- The plate closes a welded pedestal column and carries a robot arm's base.
- Datum: centre of the top face, x along the column's 540 side.
- Below: a column of 540 × 520 outside with a 6.35 wall, welded on all round.
- Above: the arm's base, turned 45°. Its four M16 screws stand at (±169.7, 0) and (0, ±169.7) and reach 24 below the top face. They are driven from above, with nobody holding nuts below.
- Two 12 mm dowels locate the base, at (97.6, −97.6) and (−41.0, 154.1). They stand 12 deep in the plate.
- Load: 1,900 N m of tilt at the drives' peak.
- The base must sit flat and true after the pedestal is welded.

With nobody to hold nuts, the plate itself must take the M16 threads. At 24.4 mm finished it takes the full 24 mm of screw, one and a half diameters.

That thickness also settles the bending. Tilt pulls one screw with 1,900 / (2 × 0.1697) = 5,600 N, at 94 mm from the column's inner face. On a strip 190 wide the stress is 5,600 × 94 / (190 × 24.4² / 6) = 28 MPa, easy for S235.

The outline is laser cut to the column's size, with its rounded corners. The threads and dowel holes are finished in a jig after welding, because weld heat would pull them out of place. The same heat pulls the top face out of flat, and unmilled it wouldn't let the base sit true. So after welding and before the holes are finished, the whole top face is milled flat to 0.1 mm and parallel to the pedestal's foot, with at most 1 mm taken off the 25.4 mm plate. The model shows the 24.4 mm that are then left. The column's designer is asked for a column 1 mm longer, so that the milling doesn't lower the arm. The dowel holes are 0.02 under size for a press fit. The plate also has a 140 mm opening in the middle and sixteen 8 mm holes.

The model, in CadQuery:

```python
"""Top plate. Here z = 0 is the underside; the brief's datum, the top face, lies at z = TOP_T."""

import cadquery as cq

BASE_TURN = -45
PRESS_FIT = 0.02
BASE_BOLTS = 240
BASE_DOWEL, BASE_DOWELS = (12, 24), [(138, 0), (-138, 80)]  # places before the base's turn; the first dowel stands in an open notch in the base's underside
COLUMN_W = 540
COLUMN_D = 520
COLUMN_T = 6.35
COLUMN_BEND = 8
TOP_T = 24.4  # finished: 25.4 plate, its top face milled after welding
SPARE_MOUNTS = [(sx * x, sy * y) for x, y in ((120, 185), (160, 200), (190, 150), (145, 120)) for sx in (-1, 1) for sy in (-1, 1)]
CABLE_WAY = 140

top = cq.Workplane("XY", origin=(0, 0, TOP_T))
under_base = top.transformed(rotate=(0, 0, BASE_TURN))

plate = (
    cq.Workplane("XY")
    .box(COLUMN_W, COLUMN_D, TOP_T, centered=(True, True, False))
    .edges("|Z")
    .fillet(COLUMN_BEND + COLUMN_T)
    .copyWorkplane(top)
    .pushPoints([(0, 0)])
    .hole(CABLE_WAY)
    .copyWorkplane(under_base)
    .rect(BASE_BOLTS, BASE_BOLTS, forConstruction=True)
    .vertices()
    .hole(16)
    .copyWorkplane(under_base)
    .pushPoints(BASE_DOWELS)
    .hole(BASE_DOWEL[0] - PRESS_FIT)
    .copyWorkplane(top)
    .pushPoints(SPARE_MOUNTS)
    .hole(8)
)

result = plate
```
